- Seals the slit of an air cylinder from inside while a yoke travels along the slit.
- Datum: barrel's end face and bore axis. Barrel 1,037 long, bore 16.2, with a flat roof 7.5 above the axis. The slit in the roof is 3.5 wide, its corners rounded 0.4.
- The piston's seals run over it and need a flat 7.3 above the axis, without steps.
- Magnets in the slit lift it to the roof.
- At the yoke it dips 5 mm: its straight runs, drawn on, meet 13 and 38 mm each side of the middle, and bends of 80 mm radius round these corners. So it is level for 5 mm each side of the middle and back up by 46 mm.
- Each end is clamped in a pocket 12 deep beyond the barrel, and must be drawn taut through a screw hole 6.5 beyond it.
- 8 bar, peaks of 30; 2 m/s.
- 1,500 a year.

It must be springy, magnetic and rustproof at once. Hard-rolled 301 strip is all three, because rolling makes it magnetic.

At 0.2 mm thick, the 80 mm bends cost 190,000 × 0.1 / 80 = 240 MPa. Across the slit's 4.3 mm between rounded corners, 8 bar causes 280 MPa, but not where the band is bent. A 30 bar peak comes near the steel's limit and is to be tested.

The underside is 7 mm wide, which just fills the bore's 7.02 mm chord at 7.3 mm height. Both edges are ground to 24°, so they run out on the round wall and the seals meet no step. About 0.9 mm bears on each side of the slit.

The strip is cut to reach 11.3 mm past each end of the barrel. A 2 mm hole is punched under each screw hole for a pin that draws it taut. It is straight when free and is drawn here as the yoke bends it.

The part in build123d (millimetres):

```python
"""Inner band. y = 0 is the barrel's end face; z = 0 is the middle of the band's thickness, 7.4 above the bore's axis."""

from collections import namedtuple
from build123d import *

STROKE = 900
DEAD_LENGTH = 137
BARREL_L = STROKE + DEAD_LENGTH
TO_REAR_END = 11  # travel left toward the rear cap
CARRIAGE_Y = BARREL_L - DEAD_LENGTH / 2 - TO_REAR_END
INNER_W, INNER_T, INNER_TAIL, INNER_BEVEL = 7, 0.2, 11.3, 24
PULL_HOLE_D = 2  # a pin through the clamp screw's hole draws the inner band taut by it
Wave = namedtuple("Wave", "lift start end radius")  # how a band parts round the yoke, from the carriage's middle
INNER_WAVE = Wave(-5, 13, 38, 80)
CLAMP_Y = -6.5


def band_line(tail, wave):
    """A band's middle line (y, z). It is straight when free; the carriage bends the wave into it and takes it along."""
    bends = [(-wave.end, 0), (-wave.start, wave.lift), (wave.start, wave.lift), (wave.end, 0)]
    return [(-tail, 0), *[(CARRIAGE_Y + y, z) for y, z in bends], (BARREL_L + tail, 0)]


with BuildPart() as band:
    with BuildLine(Plane.YZ):
        FilletPolyline(*band_line(INNER_TAIL, INNER_WAVE), radius=INNER_WAVE.radius)
    with BuildSketch(Plane.XZ.offset(INNER_TAIL)):
        Trapezoid(INNER_W, INNER_T, INNER_BEVEL)
    sweep()
    with Locations((0, CLAMP_Y), (0, BARREL_L - CLAMP_Y)):
        Hole(PULL_HOLE_D / 2)

result = band.part
```
